- Closes the underside of a drone's hub, keeps four hinge pins in their seats and carries a turning lock ring.
- Datum: the hub's underside, with depths downward; arms at 0, 90, 180 and 270°.
- Pins: 3 × 16 mm, lying crosswise 17 from the axis, flush with the datum. Each presses down with up to 94 N.
- Arm roots on the pins: 9.6 wide over their washers, reaching 3.5 deep and out to radius 26. From there 6.5 mm arm tubes run out through the rim. The arms fold down 90° through the plate, and the roots' corners then sweep out to radius 27.7. Motor leads of 1.1 mm rise at radius 8.4.
- Hub: M3 threads at radius 28.4, 16.5° each side of every arm; two 2.5 mm dowels at (22.5, 7.8) and (-22.5, -7.8).
- Lock ring: bore 5, 2.4 thick, outer radius 25.85, top face 3.55 deep. Its lug, 5 wide, rises to 0.25 deep between radius 26.2 and 31.4, and swings from 32 to 47°. An M4 ball plunger at radius 19.6, 42°, holds it.
- Between the arms, 5.5 mm screw heads pass at radius 26, and two 3 mm battery leads beside one of them.
- Surrounding tube: 64 mm bore.
- 250 needed a year.

The roots reach 3.5 mm deep and the ring turns just under them, which sets the thickness; four pins push down on the plate with 94 N each. The plate is milled from 7075-T6, 3.5 mm thick over the ring and 6 mm at the rim.

Each arm passes through a 9.8 mm fork, which leaves both pin ends resting on 3.1 mm of plate. Taking each side of a fork as a cantilever from the thick rim, 47 N at 9 mm gives about 36 MPa, and 40 MPa where a dowel hole narrows it. That is small for this alloy, and 6061-T6, which yields at about 275 MPa, would carry it too.

The forks start at radius 7.5, so the leads can rise between the roots and the axis. Between the arms the plate stops at radius 23, and the screw heads at 26 pass.

A central boss of 4.92 mm carries the ring. It is 2.5 mm long for a 2.4 mm ring, so a screw beneath it leaves 0.1 mm of play. The rim's lips stand just outside the ring and reach just below it. Close dowel holes place the plate, and its eight 3.2 mm screw holes only clamp.

The part in CadQuery (millimetres):

```python
"""Hub plate. Shuts the hinge pins in and carries the lock ring; its bright lips show in the tube's slots, under the arms.

Its origin is on the axis, at the lips' underside, with z up; the hub's underside is at z = 6.
Names that end in _Z are heights above the floor that the drone stands on.
"""

import math
import cadquery as cq

BODY_R = 33.5
BORE_R = 32  # tube wall 1.5
QUARTERS = (0, 90, 180, 270)
ARM_Z = 177
PIN_D = 3
ROOT_DOWN = 5
HUB_R, HUB_EDGE = BORE_R - 0.15, 0.5  # 0.15 clear of the tube's bore all round; chamfer on the upper edge
HUB_Z = ARM_Z - PIN_D / 2
PLATE_Z, LIP_Z, LIP_R = ARM_Z - ROOT_DOWN, 169.5, 26  # the plate's underside, and its lips round the lock ring
FORK_W = 9.8
FORK_R = 30
FORK_CORNER = 2.2
MOUTH_W = 7.2
CROSS_W, OPENING_CORNER = 21.4, 3.2  # hub and plate are crosses, open between the arms
PLATE_WEB_R, PLATE_SLOT_R = 23, 7.5
PLATE_SCREW_R, PLATE_SCREW_A = 28.4, 16.5  # on both sides of each arm
DOWEL_X = 22.5
DOWEL_Y = 7.8
DOWEL_D = 2.5
DOWEL_CLEAR = DOWEL_D + 0.1
M3_CLOSE = 3.2
RING_BORE = 5
RING_PLAY = 0.08
PLUNGER_R = 19.6
PLUNGER_A = 42
PLUNGER_D = 4  # thread, M


def polar(radius, angle):
    return radius * math.cos(math.radians(angle)), radius * math.sin(math.radians(angle))


def around(radius, angle):
    """Four places, a quarter turn apart."""
    return [polar(radius, angle + quarter) for quarter in QUARTERS]


PLATE_SCREWS = around(PLATE_SCREW_R, PLATE_SCREW_A) + around(PLATE_SCREW_R, -PLATE_SCREW_A)
DOWELS = [(DOWEL_X, DOWEL_Y), (-DOWEL_X, -DOWEL_Y)]
PLUNGER_AT = polar(PLUNGER_R, PLUNGER_A)

thick, boss = HUB_Z - LIP_Z, (RING_BORE - RING_PLAY) / 2

# Room for one arm's root, out to the narrow mouth at the rim
fork = (
    cq.Workplane("XY")
    .center((PLATE_SLOT_R + FORK_R) / 2, 0)
    .rect(FORK_R - PLATE_SLOT_R, FORK_W)
    .extrude(thick)
    .edges("|Z")
    .fillet(FORK_CORNER)
    .union(cq.Workplane("XY").center(HUB_R, 0).rect(12, MOUTH_W).extrude(thick))
)

# The cross, with a web between its arms
web = cq.Workplane("XY").rect(2 * PLATE_WEB_R, 2 * PLATE_WEB_R).extrude(thick).rotate((0, 0, 0), (0, 0, 1), 45)
outline = (
    cq.Workplane("XY")
    .rect(2 * BODY_R, CROSS_W)
    .extrude(thick)
    .union(cq.Workplane("XY").rect(CROSS_W, 2 * BODY_R).extrude(thick))
    .union(web)
    .edges("|Z")
    .filter(lambda edge: math.hypot(edge.Center().x, edge.Center().y) < LIP_R)
    .fillet(OPENING_CORNER)
)
for angle in QUARTERS:
    outline = outline.cut(fork.rotate((0, 0, 0), (0, 0, 1), angle))

plate = (
    cq.Workplane("XZ")
    .polyline([
        (0, 0), (boss, 0), (boss, PLATE_Z - LIP_Z), (LIP_R, PLATE_Z - LIP_Z), (LIP_R, 0), (HUB_R, 0),
        (HUB_R, thick - HUB_EDGE), (HUB_R - HUB_EDGE, thick), (0, thick),
    ])
    .close()
    .revolve(360, (0, 0), (0, 1))
    .intersect(outline)
)

result = (
    plate.faces(">Z")
    .workplane(origin=(0, 0, thick))
    .pushPoints([(0, 0)])
    .hole(3)  # M3 for the lock ring
    .pushPoints([PLUNGER_AT])
    .hole(PLUNGER_D)  # M4
    .pushPoints(PLATE_SCREWS)
    .hole(M3_CLOSE)
    .pushPoints(DOWELS)
    .hole(DOWEL_CLEAR)
)
```
